A 15 kg spool of welding wire, 300 mm across, rides on the left flank of a robot's turret, and this bracket carries it and guides the wire's conduit. From the centre of four M8 threads, 70 mm long by 56 mm high, in the flank: the spool's axle is 20 mm back and 204 mm up, held by four M6 on a 50 mm circle, with the spool's middle 76 mm out from the flank; the wire leaves forward, rising at 25°, into an M10 × 1 coupling 135 mm ahead, 118 mm up and 76 mm out; and the 8 mm conduit returns over a rest 99 mm back, about 365 mm up and 66 mm inward, where it must slide on a nylon edge strip, 1.5 mm thick and glued over the plate's cut edge, and be free to lift out. About 16 kg hangs on it while the turret starts and stops, and 400 are needed a year.

One laser-cut plate of 8 mm S235 with two bends does all three jobs and needs no welding.

The spool's weight acts 72 mm from the plate's middle: 16 × 9.81 × 0.072 = 11.3 N m. Between axle and turret the plate is about 92 mm wide at its narrowest, so the stress is 11,300 / (92 × 8² / 6) = 12 MPa. That leaves ample margin for starts and stops.

A 32 mm wide arm follows the wire's line, and its end is bent outward across that line. The coupling's thread is tapped there after bending, so the wire enters straight. At the top rear a second tab is bent inward and has a notch about 31 mm deep with a rounded bottom. It is open upward, so the conduit can slide and rise out. Both bends have a 10 mm inside radius.

CAD program (FreeCAD, mm):

```python
"""Spool bracket, where it sits on the robot: x is forward, y left and z up, from the turret's turning axis at floor level.
The centre of the four M8 threads in the flank is at (-125, 152, 176)."""

import math
import FreeCAD as App
import Part
from FreeCAD import Vector


def polar(radius, angle):
    return radius * math.cos(math.radians(angle)), radius * math.sin(math.radians(angle))


def circle_of(count, diameter, first=0):
    return tuple(polar(diameter / 2, first + k * 360 / count) for k in range(count))


def corners_of(length, width):
    return tuple((a * length / 2, b * width / 2) for a, b in ((1, 1), (-1, 1), (-1, -1), (1, -1)))


def stepped_off(spot, *steps):
    """The spot that is reached from this one by steps of (length, angle)."""
    return tuple(map(sum, zip(spot, *[polar(*step) for step in steps])))


CLEARANCE = {3: 3.4, 4: 4.5, 5: 5.5, 6: 6.6, 8: 9, 10: 11}  # ISO 273, medium

FLANK_Y = 152
FITTING_D = 10
SPOOL_AT, SPOOL_PLATE_T = (-145, 380), 8
SPOOL_BOLTS_AT = (-125, 176)
SPOOL_FACE_Y = FLANK_Y + SPOOL_PLATE_T
SPOOL_W = 100
SPOOL_WIRE = 284
AXLE_COLLAR_T = 10
FELT_T, FELT_SQUEEZE = 3, 0.3
HUB_FLANGE = (110, 5)
HUB_SEAT_Y = SPOOL_FACE_Y + AXLE_COLLAR_T + FELT_T - FELT_SQUEEZE
SPOOL_SEAT_Y = HUB_SEAT_Y + HUB_FLANGE[1]
SPOOL_BEND_R, SPOOL_TAB, WIRE_RISE, OUTLET_ARM = 10, 74, 25, (86, 32)  # the arm: length past the wire's tangent, width
SADDLE_X, SADDLE_Z, SADDLE_L, SADDLE_NOTCH = -210, (516, 572), 90, ((0, 30, 5), (42, 56, 12), (0, 82, 5))
WIRE_TANGENT = stepped_off(SPOOL_AT, (SPOOL_WIRE / 2 + 1, WIRE_RISE - 90))
OUTLET_EDGE = [stepped_off(WIRE_TANGENT, (OUTLET_ARM[0], WIRE_RISE), (OUTLET_ARM[1] / 2, WIRE_RISE + side)) for side in (-90, 90)]
SPOOL_PLATE = [
    (-175, 134, 8), (-70, 134, 8), (*stepped_off(OUTLET_EDGE[0], (-85, WIRE_RISE)), 30), *OUTLET_EDGE, (*stepped_off(OUTLET_EDGE[1], (-85, WIRE_RISE)), 20),
    (-100, 417, 30), (SADDLE_X + 45, SADDLE_Z[1], 15), (SADDLE_X, SADDLE_Z[1]), (SADDLE_X, SADDLE_Z[0]), (SADDLE_X + 12, SADDLE_Z[0], 8)]
CONDUIT_START = stepped_off(WIRE_TANGENT, (OUTLET_ARM[0] + SPOOL_BEND_R + SPOOL_PLATE_T, WIRE_RISE))


def outline(corners):
    """A face with lines through the corners, and a tangent arc at each corner that has a radius."""
    points, ends, edges = [Vector(c[0], c[1], 0) for c in corners], [], []
    for k, (c, p) in enumerate(zip(corners, points)):
        if len(c) < 3:
            ends.append((p, None, p))
            continue
        a, b = (points[k - 1] - p).normalize(), (points[(k + 1) % len(points)] - p).normalize()
        half = a.getAngle(b) / 2
        ends.append((p + a * (c[2] / math.tan(half)), p + (a + b).normalize() * (c[2] / math.sin(half) - c[2]), p + b * (c[2] / math.tan(half))))
    for k, (first, middle, last) in enumerate(ends):
        if middle is not None:
            edges.append(Part.Arc(first, middle, last).toShape())
        edges.append(Part.LineSegment(last, ends[(k + 1) % len(ends)][0]).toShape())
    return Part.Face(Part.Wire(edges))


def flange(corners, corner, way, length, notch=()):
    """A square flange on a plate, along the edge that starts at this corner of its anticlockwise outline.
    way is 1 if it is bent up and -1 if down, length is that of its flat part,
    and notch has corners in its first side: (into the flange, from the bend, radius)."""
    t, r = SPOOL_PLATE_T, SPOOL_BEND_R
    a, b = (Vector(*corners[(corner + k) % len(corners)][:2], 0) for k in (0, 1))
    width = (b - a).Length
    axis_z = t / 2 + way * (r + t / 2)

    # The bend's section, a quarter of a ring across the edge
    inner, outer = (
        [Vector(0, -q * math.sin(math.radians(turn)), axis_z - way * q * math.cos(math.radians(turn))) for turn in (0, 45, 90)]
        for q in (r, r + t))
    section = Part.Wire([
        Part.Arc(*inner).toShape(),
        Part.LineSegment(inner[2], outer[2]).toShape(),
        Part.Arc(*reversed(outer)).toShape(),
        Part.LineSegment(outer[0], inner[0]).toShape()])
    bend = Part.Face(section).extrude(Vector(width, 0, 0))

    # The flat part, drawn in the plate's plane and folded about the bend's axis
    flat = [(0, 0), *[(u, -v, radius) for u, v, radius in notch], (0, -length, 3), (width, -length, 3), (width, 0)]
    leaf = outline(flat).extrude(Vector(0, 0, t))
    leaf.rotate(Vector(0, 0, axis_z), Vector(-way, 0, 0), 90)

    root = App.Placement(a, App.Rotation(Vector(0, 0, 1), math.degrees(math.atan2(b.y - a.y, b.x - a.x))))
    return [shape.transformed(root.toMatrix()) for shape in (bend, leaf)]


def clear(d, at, spots):
    """The clearance holes of a screw pattern through the plate."""
    return [Part.makeCylinder(CLEARANCE[d] / 2, SPOOL_PLATE_T, Vector(at[0] + u, FLANK_Y, at[1] + v), Vector(0, 1, 0)) for u, v in spots]


# The plate with its bends and flanges, drawn flat and then stood up in its place
plate = outline(SPOOL_PLATE).extrude(Vector(0, 0, SPOOL_PLATE_T))
plate = plate.multiFuse([
    *flange(SPOOL_PLATE, 3, -1, SPOOL_TAB),
    *flange(SPOOL_PLATE, 8, 1, SADDLE_L, SADDLE_NOTCH)]).removeSplitter()
plate.rotate(Vector(0, 0, 0), Vector(1, 0, 0), 90)
plate.translate(Vector(0, SPOOL_FACE_Y, 0))

# The conduit's fitting goes through the outlet's flange, in line with the wire
back = polar(-1, WIRE_RISE)
conduit_hole = Part.makeCylinder(
    FITTING_D / 2, SPOOL_PLATE_T,
    Vector(CONDUIT_START[0], SPOOL_SEAT_Y + SPOOL_W / 2, CONDUIT_START[1]),
    Vector(back[0], 0, back[1]))

bracket = plate.cut([
    *clear(8, SPOOL_BOLTS_AT, corners_of(70, 56)),
    *clear(6, SPOOL_AT, circle_of(4, 50, 45)),
    conduit_hole])

result = bracket
Part.show(result)
```
